Each motorised finger of a prosthetic hand has a bronze worm wheel that must slip at 1.4 N·m. Design the fixed core on which it slips, greased. It sits on a 3 mm pin, turned to 2.97 mm.

Z is the pin's axis, and z = 0 the middle of the wheel. The wheel's bore tapers at 12° per side from 9 mm at z = −2.5 to a recess floor at z = −0.3. On that floor lie a 0.8 mm washer, whose 7.2 mm hole has flats 6.2 mm apart, and two disc springs of 5.2 mm bore. An M5 × 0.5 nut, 2.5 mm high, presses them from z = 1.6 with 470 N. The washer must not turn.

A second 3 mm pin, parallel at x = −1, y = −6.2, reaches in from −Z to z = −2.8. It must stop the core from turning, and the core slides onto it sideways, toward −Y. Room: z = ±4.45, 8.4 mm radius toward −Y, and 5.5 mm toward +X and +Y. Yearly need: 500.

The core needs a true cone, a thread and a bore on one axis, so all three are turned in one chucking from 303 stainless. Flats, flange and fork are milled afterwards.

- The cone matches the wheel's 12°. As tan 12° = 0.21 exceeds the greased friction of about 0.12, the wheel won't wedge. The cone stops 0.2 mm short of the recess floor, and the flange stands 0.2 mm off the wheel, so only the cone seats.
- A 7 mm step with flats 6 mm apart keys the washer, so a slip can't turn the nut.
- The M5 stem round the 3 mm bore keeps about 8 mm² under its thread: 470 / 8 = 59 MPa.
- The flange is 1.7 mm thick and 4.7 mm in radius where the room is tight. Toward the second pin it grows to a forked arm of 7.7 mm radius.
- The fork is 3.03 mm wide and flares at its mouth, to find the pin. At slip it bears 1,400 / 6.2 = 226 N. A round end concentric with the pin clears it by only 0.015 mm, and the bore gives another 0.015 mm, so pins over 0.03 mm too close together would keep the core from going on. The slot is therefore 0.1 mm deeper toward the bore, which allows 0.13 mm and still leaves 0.12 mm to the cone.

The model, in OpenSCAD:

```openscad
// Clutch hub. In the wheel's frame. The wheel is pressed onto its greased cone, and slips there before a tooth bends.

$fn = 96;

eps = 0.01;
FAR = 200;  // a cut that goes right through
RUN = 0.03;  // running clearance, added to the fork's width
WHEEL_WIDTH = 5;
HUB_HALF = 4.4;
HUB_GAP = 0.2;  // the gaps leave the cone free to seat
HUB_FLANGE_R = 4.7;
HUB_ARM_R = 7.7;
CONE_D = 9;
CONE_ANGLE = 12;
RECESS_DEPTH = 2.8;
STEP_D = 7;
STEP_FLATS = 6;
HUB_THREAD = 5;
CLUTCH_WASHER = 0.8;
RECESS_FLOOR = WHEEL_WIDTH / 2 - RECESS_DEPTH;
HUB_FLANGE_FACE = -WHEEL_WIDTH / 2 - HUB_GAP;
CONE_END = RECESS_FLOOR - HUB_GAP;
STEP_END = RECESS_FLOOR + CLUTCH_WASHER - HUB_GAP;
KEY_AT = [-6.2, -1];  // (y, x)
KEY_D = 3;
HUB_JAW = 0.7;  // the hub's fork runs straight this far past the pin's axis, and then flares
HUB_RELIEF = 0.1;  // the fork is this much deeper toward the bore, for pins that stand too close together
PIN_D = 3;
LEAD_IN = 0.4;

function cone_radius(z) = CONE_D / 2 - (z + WHEEL_WIDTH / 2) * tan(CONE_ANGLE);

// (radius, z) from the thread's start, over the cone, to the flange's rim.
module hub_section() {
    stem = HUB_THREAD / 2;
    polygon([
        [0, HUB_HALF],
        [stem - 0.3, HUB_HALF],
        [stem, HUB_HALF - 0.3],
        [stem, CONE_END],
        [cone_radius(CONE_END), CONE_END],
        [cone_radius(HUB_FLANGE_FACE), HUB_FLANGE_FACE],
        [HUB_ARM_R, HUB_FLANGE_FACE],
        [HUB_ARM_R, -HUB_HALF],
        [0, -HUB_HALF]
    ]);
}

// What is kept of the flange: round where the room is tight, and toward -Y an arm, forked for the second pin.
module hub_plan() {
    y = KEY_AT[0];
    x = KEY_AT[1];
    r = HUB_FLANGE_R;
    jaw = (KEY_D + RUN) / 2;
    end = -HUB_ARM_R - LEAD_IN;
    throat = y - HUB_JAW;
    mouth = jaw + throat - end;
    difference() {
        union() {
            circle(r);
            translate([-r, end]) square([2 * r, -end]);
        }
        hull() {
            translate([x, y + HUB_RELIEF]) circle(jaw);
            translate([x, end]) circle(jaw);
        }
        polygon([[x - mouth, end], [x + mouth, end], [x + jaw, throat], [x - jaw, throat]]);
    }
}

// The washer's step, with two flats.
module step() {
    translate([0, 0, CONE_END - eps])
        linear_extrude(STEP_END - CONE_END + eps)
            intersection() {
                circle(d = STEP_D);
                square([STEP_FLATS, FAR], center = true);
            }
}

difference() {
    union() {
        intersection() {
            rotate_extrude() hub_section();
            linear_extrude(FAR, center = true) hub_plan();
        }
        step();
    }
    cylinder(h = FAR, d = PIN_D, center = true);
}
```
